The base plate of a 10 kN tensile tester closes the force loop. The lower grip pulls up on its middle with 10 kN; two ball screws push down with 5 kN each. It may bend 0.1 mm at that. Sizes and positions in mm from the load axis, x right, y back:

- four pillars, M12: x ±351, y -75 and 120
- two screws, 25: x ±255. Under each hangs a bearing housing with a 58 spigot and six M6 on 72; it must clamp its 47 bearings against the plate
- two guide rods, 31.75, tapped M10: x ±318
- lower grip's adapter: 25 pilot, four M6 on 51
- extensometer mast, M8: x -72 and 44, y 121 and 249
- drive, hung on M10: (±60, -80) and (±115, 125)
- sprung limit rod, 8: (245, -52)
- column dowels, 4: (±268, ±67.5)
- console, M4: (±344, ±30)
- limit switches' bracket, M4: (282, -52) and (294, -52)
- trough of the cable chain, M4: (270, 49) and (310, 49)
- cables: a way of 24 for the mast's at (0, 185), and two glands M12 x 1.5 from below at (330, ±50)
- earth lead, M5 from below: (280, 130)

Room: 744 wide, y -115 to 268. Indoors; 150 a year.

The plate works as a beam over the 510 mm between the screws. With 48 mm of thickness and 245 mm of depth it bends 10,000 x 510³ / (48 x 210,000 x 2.26 million) = 0.06 mm. Half the thickness would bend eight times as much.

It is flame cut from S355 and stress relieved, so that it stays flat when both sides are faced on the mill. Only a tapering tongue reaches back to y = 261, for the mast.

The rods' seats are bored 25 mm deep from above, the housings' seats 22 mm deep from below. Over each housing the hole narrows from 58 to 40 mm, which leaves a shoulder for the 47 mm bearings to be clamped against. Wells 13 mm wide in both faces take the limit rod's springs.

The plate weighs about 80 kg, so two M12 threads in its top take lifting eyes. These are for the bare plate only: with rods, ball screws and drive fitted, the centre of mass lies some 80 mm above the plate's top, higher than the eyes, and the load would tip over. Built up like that it weighs about 115 kg, and is lifted by M10 eyes in the tapped tops of the two guide rods, under a spreader beam, so that the slings pull straight up and don't bend the rods. Paint protects it, but is kept off the seats, the threads, the faces under bolted parts and the spot under the earth lug.

The model, in build123d:

```python
"""Base plate. The load axis is x = y = 0, and z = 0 is the floor."""

from math import acos, cos, radians, sin, tan
from build123d import *

PITCH = {3: 0.5, 4: 0.7, 5: 0.8, 6: 1, 8: 1.25, 10: 1.5, 12: 1.75, 16: 2}
CORE = {3: 2.5, 4: 3.3, 5: 4.2, 6: 5, 8: 6.8, 10: 8.5, 12: 10.2, 16: 14}
CLEAR = {3: 3.4, 4: 4.5, 5: 5.5, 6: 6.6, 8: 9, 10: 11, 12: 13.5}
DOWEL_SEAT = 4.1
SUNK = {6: 11, 10: 18, 12: 20}  # counterbores for ISO 4762 heads
UP = (0, 0, 1)
DOWN = (0, 0, -1)
RIGHT = (1, 0, 0)
AFT = (0, 1, 0)
SIDES = (-1, 1)
TUBE = 38.1
CAB_X = 370
POST_X = CAB_X - TUBE / 2
BASE_TOP, BASE_T = 663.5, 48
BASE_UNDER = BASE_TOP - BASE_T
GROOVES = (245, 302)
PORTS_X = (268, 330)
PORT_Y = 67.5
BASE_X, BASE_FRONT, BASE_REAR, TONGUE_X, TONGUE_Y, PILLARS_Y = 368, -100, 145, (130, 230), 261, (-75, 120)
SCREW_X = 255
GUIDE_X = 318
GUIDE_D = 31.75
GUIDE_FOOT = 25
GUIDE_SEAT = GUIDE_D + 0.03
SCREW_WAY = 40
ADAPTER_PILOT = 25
MAST_WAY = 24
LIFTING_EYES = (340, 40)
CHAIN_X = 290
CHAIN_Y = 50
GLAND_X = 330
GLAND_THREAD = (12, 1.5)
HOUSING_D = 58
HOUSING_IN = 22
HOUSING_CIRCLE = 72
CAGE_X = 115
CAGE_Y = 125
MOTOR_PILLAR = (60, -80)
LIMIT_X = GROOVES[0]
LIMIT_Y = -52
LIMIT_PLAY = 5
LIMIT_GUIDE = 8.2
SPRING_WELL = 13
LIMIT_SPRING = 24
SWITCH_X = 272
ADAPTER_CIRCLE = 51
MAST_Y = 185
FOOT_HOLES = [(x, y) for x in (-72, 44) for y in (121, 249)]


def at(x=0, y=0, z=0, way=UP):
    """A place whose z points along way: out of the face, for a screw or its hole."""
    return Location(Plane((x, y, z), x_dir=AFT if abs(way[0]) == 1 else RIGHT, z_dir=way))


def on(points, z=0, way=UP):
    return [at(x, y, z, way) for x, y in points]


def grid(w, h, x=0, y=0):
    return [(x + s * w / 2, y + t * h / 2) for s in SIDES for t in SIDES]


def pair(w, x=0, y=0):
    return [(x + s * w / 2, y) for s in SIDES]


def ring(d, angles, x=0, y=0):
    return [(x + d / 2 * cos(radians(a)), y + d / 2 * sin(radians(a))) for a in angles]


def within(frames, places):
    return [frame * place for frame in frames for place in places]


def outline(corners, plane=Plane.XY):
    """A sketch through corners (u, v), or (u, v, radius) where they are rounded."""
    points, ends, arcs = [Vector(c[0], c[1]) for c in corners], [], []
    for k, (corner, p) in enumerate(zip(corners, points)):
        if len(corner) == 2:
            ends.append((p, p))
            continue
        a, b = (points[k - 1] - p).normalized(), (points[(k + 1) % len(points)] - p).normalized()
        half, r = acos(a.dot(b)) / 2, corner[2]
        ends.append((p + a * (r / tan(half)), p + b * (r / tan(half))))
        arcs.append(Edge.make_three_point_arc(ends[-1][0], p + (a + b).normalized() * (r / sin(half) - r), ends[-1][1]))
    lines = [Edge.make_line(ends[k - 1][1], end[0]) for k, end in enumerate(ends) if (ends[k - 1][1] - end[0]).length > 1e-6]
    face = Face(Wire.combine(lines + arcs, 1e-5)[0])
    return plane * (face if face.normal_at().Z > 0 else -face)


def mirrored(corners):
    """Half an outline, completed across u = 0."""
    return [*corners, *((-c[0], *c[1:]) for c in reversed(corners))]


def boss(d, z0, z1, places=(Location(),), mode=Mode.ADD):
    with Locations(*[place * Pos(0, 0, (z0 + z1) / 2) for place in places]):
        Cylinder(d / 2, z1 - z0, mode=mode)


def drill(places, d, depth):
    boss(d, -depth, 0, places, Mode.SUBTRACT)


def tap(places, m, depth):
    """Blind threads, with the core hole three pitches deeper."""
    drill(places, m, depth)
    drill(places, CORE[m], depth + 3 * PITCH[m])


def counterbore(places, m, depth, d, sunk):
    drill(places, CLEAR[m], depth)
    drill(places, d, sunk)


PILLARS = [(s * POST_X, y) for s in SIDES for y in PILLARS_Y]
CONSOLE_HOLES, COLUMN_DOWELS = grid(688, 60), grid(2 * PORTS_X[0], 2 * PORT_Y)
SCREWS, GUIDES = pair(2 * SCREW_X), pair(2 * GUIDE_X)
HOUSING_HOLES = ring(HOUSING_CIRCLE, range(0, 360, 60))
CAGE_PILLARS, MOTOR_PILLARS = pair(2 * CAGE_X, y=CAGE_Y), pair(2 * MOTOR_PILLAR[0], y=MOTOR_PILLAR[1])
DIAGONALS = (45, 135, 225, 315)
ADAPTER_HOLES = ring(ADAPTER_CIRCLE, DIAGONALS)
SWITCH_FOOT = [(SWITCH_X + x, LIMIT_Y) for x in (10, 22)]
TROUGH_HOLES = pair(40, CHAIN_X, CHAIN_Y - 1)
GLANDS = [at(GLAND_X, s * CHAIN_Y, BASE_UNDER, DOWN) for s in SIDES]
BASE_EARTH = at(280, 130, BASE_UNDER, DOWN)

with BuildPart() as part:
    edge = [(BASE_X, BASE_FRONT, 8), (BASE_X, BASE_REAR, 8), (TONGUE_X[1], BASE_REAR, 20), (TONGUE_X[0], TONGUE_Y, 20)]
    extrude(outline(mirrored(edge), Plane.XY.offset(BASE_UNDER)), BASE_T)
    counterbore(on(PILLARS, BASE_TOP), 12, BASE_T, SUNK[12], 13)
    drill(on(SCREWS, BASE_TOP), SCREW_WAY, BASE_T)
    drill(on(SCREWS, BASE_UNDER, DOWN), HOUSING_D, HOUSING_IN)
    tap(within(on(SCREWS), on(HOUSING_HOLES, BASE_UNDER, DOWN)), 6, 16)
    counterbore(on(GUIDES, BASE_TOP), 10, BASE_T, GUIDE_SEAT, GUIDE_FOOT)
    tap(on(CAGE_PILLARS + MOTOR_PILLARS, BASE_UNDER, DOWN), 10, 22)
    drill([at(z=BASE_TOP)], ADAPTER_PILOT, 6)
    tap(on(ADAPTER_HOLES, BASE_TOP), 6, 16)
    tap(on(FOOT_HOLES, BASE_TOP), 8, 16)
    tap([BASE_EARTH], 5, 12)
    tap(on(CONSOLE_HOLES + SWITCH_FOOT + TROUGH_HOLES, BASE_TOP), 4, 9)
    tap(on(pair(LIFTING_EYES[0], y=LIFTING_EYES[1]), BASE_TOP), 12, 22)
    drill(on(COLUMN_DOWELS, BASE_TOP), DOWEL_SEAT, 10)
    drill(on([(0, MAST_Y)], BASE_TOP), MAST_WAY, BASE_T)  # cable ways
    drill(GLANDS, GLAND_THREAD[0] - GLAND_THREAD[1], BASE_T)
    drill(GLANDS, GLAND_THREAD[0], 12)
    drill([at(LIMIT_X, LIMIT_Y, BASE_TOP)], LIMIT_GUIDE, BASE_T)
    drill([at(LIMIT_X, LIMIT_Y, BASE_TOP), at(LIMIT_X, LIMIT_Y, BASE_UNDER, DOWN)], SPRING_WELL, LIMIT_SPRING - LIMIT_PLAY)

result = part.part
```
